- Sits behind a plastic guide pad in a telescopic column and sets the sliding play.
- The pad's back is 40 x 30 with 4 mm corners. Two studs of nominal Ø6, 18 apart on the long centreline, pass through the shim into the column's wall.
- Wall to opposite sliding face: 3.5 nominal, with a scatter of about 0.4. The pad takes 2.9 of it.
- The pad presses with up to 1,000 N. Its drag goes into the studs.
- Wear of the pad must be made good later by the same means.
- Indoors, near grease.
- 2,400 a year.

The nominal gap leaves 3.5 − 2.9 = 0.6 mm to fill, and the scatter means that no single thickness will do. The part is therefore a flat plate cut from rolled shim stock, drawn at 0.6 and stocked from 0.1 to 1.0. The fitter picks the one that removes the play, and a thicker one later makes good the wear.

Stainless 304 comes in these thicknesses and does not rust under the pad. Laser cutting needs no die, so every thickness runs from the same drawing.

The outline repeats the pad's 40 x 30 with 4 mm corners, so the whole back is supported. At 1,000 N the pressure is about 0.9 MPa. The two holes are Ø6.4: the shim drops over the studs without taking any of their press fit, and they keep it in place.

The part in build123d (millimetres):

```python
"""Pad shim."""

from collections import namedtuple
from functools import cache
from build123d import *

PAD_W = 40
PAD_H = 30
PAD_STUD = 6
PAD_STUDS = 18
SHIM_T = 0.6  # under each pad; picked from 0.1 to 1.0 so that the sections, as extruded, slide without play
UP = (0, 0, 1)
Bore = namedtuple("Bore", "at along d depth kind through sink head pitch", defaults=("plain", True, 0, None, None))


def frame(origin, z=UP, x=None):
    return Location(Plane(origin=origin, x_dir=x, z_dir=z))


def chamfered(rows):
    """Rows of (diameter, z) or (diameter, z, chamfer) as plain corners."""
    corners = []
    for k, row in enumerate(rows):
        here = Vector(row[0] / 2, row[1])
        sides = [Vector(n[0] / 2, n[1]) - here for n in (rows[k - 1], rows[(k + 1) % len(rows)])]
        corners += [here + side.normalized() * row[2] for side in sides] if len(row) > 2 else [here]
    return [(2 * c.X, c.Y) for c in corners]


def half_section(rows):
    return Face(Wire.make_polygon([(d / 2, 0, z) for d, z in chamfered(rows)]))


def drill(bores, core=True):
    """Feature: holes. A blind thread is drilled three pitches deeper at its core size."""
    cutters = []
    for b in bores:
        mouth = [(b.head[0], -0.5), (b.head[0], b.head[1]), (b.d, b.head[1])] if b.head else [(b.sink + 1, -0.5), (b.d, (b.sink - b.d) / 2)] if b.sink else [(b.d, -0.5)]
        end = [(b.d, b.depth + 0.5 * b.through)]
        if b.kind == "tap" and not b.through and core:
            end += [(b.d - b.pitch, b.depth), (b.d - b.pitch, b.depth + 3 * b.pitch)]
        cutters.append(Solid.revolve(half_section([(0, -0.5), *mouth, *end, (0, end[-1][1])]), 360, Axis.Z).moved(frame(b.at, b.along)))
    add(cutters, mode=Mode.SUBTRACT)


def both(x):
    return (-x, x)


Pad = namedtuple("Pad", "width pitch stud")
LOWER_PAD = Pad(PAD_W, PAD_STUDS, PAD_STUD)


def pad_outline(p):
    with BuildSketch() as outline:
        RectangleRounded(p.width, PAD_H, 4)
    return outline.sketch


@cache
def make_pad_shim(p):
    with BuildPart() as shim:
        extrude(pad_outline(p), SHIM_T)
        drill([Bore((x, 0, 0), UP, p.stud + 0.4, SHIM_T) for x in both(p.pitch / 2)])
    return shim.part


result = make_pad_shim(LOWER_PAD)
```
